- Holds a wire feeder on top of a robot's elbow.
- Distances run forward from the rear pad; heights are from the pads' faces.
- Elbow: two flat pads centred at 0 and 250, each with two M8 threads 70 apart across the arm.
- Feeder: 5 kg, 160 wide. Its body begins at 60. It stands on feet 12 high, 40 long and 130 wide across the arm, centred at 110 and 390. Each side has M6 threads at those places, 27 above the bottom of the feet.
- Hoses pull on it as the arm moves: allow 150 N in any direction at the front feet.
- The feeder must lift out without disturbing the elbow.
- Spatter and dust; 40 a year.

The front feet stand 140 beyond the front pad, and that overhang decides the shape. Half the feeder's weight and the hose pull make 175 × 0.14 = 25 N m there. A flat 3 mm strip of this width would see about 95 MPa and nod with each move. With both long edges folded up 42, the same sheet sees about 8 MPa.

The folded sides also do the holding: the feeder's M6 screws go in through them from outside. They stand 160.8 apart inside, so the feeder drops in with 0.4 on each side.

DC01 sheet, 3.04 thick, is laser-cut and gets two bends, with no welding. The inside radius equals the thickness.

The four M8 screws go down through the floor into the pads. Their heads are 8 high. Two lie behind the feeder and two between its feet, 4 below its body. The tray is 475 long, enough to carry both pads and both pairs of feet.

The part in FreeCAD (millimetres):

```python
"""Feeder bracket. Its origin is in the middle of its length and width, 195 forward of the rear pad, at the height of the pads' faces.
The places in the constants count from the elbow's axis instead: there the rear pad is at 270, and the pads' faces are at 160."""

import math
import FreeCAD as App
import Part
from FreeCAD import Vector

SHEET_PLAY = 0.4  # between bent sheet and what it fits over
CLEARANCE = {2.5: 2.9, 3: 3.4, 4: 4.5, 5: 5.5, 6: 6.6, 8: 9, 10: 11, 12: 13.5, 16: 18}
Y = Vector(0, 1, 0)
Z = Vector(0, 0, 1)


def drilling(spot, z, d, depth):
    """The cutter of a through hole along -z from its spot."""
    over = 0.3
    return Part.makeCylinder(d / 2, depth + 2 * over, spot + z * over, -z)


def make_tray(length, width, height, t, holes):
    """Sheet with walls folded up at a radius of one thickness."""
    x = -length / 2
    outer, inner = width / 2, width / 2 - t
    flat = width / 2 - 2 * t

    def line(y1, z1, y2, z2):
        return Part.LineSegment(Vector(x, y1, z1), Vector(x, y2, z2)).toShape()

    def bend(side, r):
        k = r * math.sqrt(0.5)
        return Part.Arc(
            Vector(x, side * (flat + r), 2 * t),
            Vector(x, side * (flat + k), 2 * t - k),
            Vector(x, side * flat, 2 * t - r),
        ).toShape()

    profile = Part.Wire([
        line(-outer, height, -outer, 2 * t),
        bend(-1, 2 * t),
        line(-flat, 0, flat, 0),
        bend(1, 2 * t),
        line(outer, 2 * t, outer, height),
        line(outer, height, inner, height),
        line(inner, height, inner, 2 * t),
        bend(1, t),
        line(flat, t, -flat, t),
        bend(-1, t),
        line(-inner, 2 * t, -inner, height),
        line(-inner, height, -outer, height),
    ])
    tray = Part.Face(profile).extrude(Vector(length, 0, 0))
    return tray.cut(holes)


FEEDER_Z, FEEDER_PADS = 160, (270, 520)
BRACKET_T = 3.04
BRACKET_BOLTS = [(Vector(x, y, FEEDER_Z + BRACKET_T), Z) for x in FEEDER_PADS for y in (-35, 35)]
FEEDER_W = 160
BRACKET_SIZE = (475, FEEDER_W + 2 * (BRACKET_T + SHEET_PLAY), 42, BRACKET_T)
BRACKET = Vector(465, 0, FEEDER_Z)
FEEDER_BOLTS = [(Vector(x, side * BRACKET_SIZE[1] / 2, FEEDER_Z + 30), Y * side) for side in (1, -1) for x in (380, 660)]
BRACKET_HOLES = [
    drilling(spot - BRACKET, z, CLEARANCE[m], BRACKET_T)
    for bolts, m in ((BRACKET_BOLTS, 8), (FEEDER_BOLTS, 6))
    for spot, z in bolts
]

result = make_tray(*BRACKET_SIZE, BRACKET_HOLES)
Part.show(result)
```
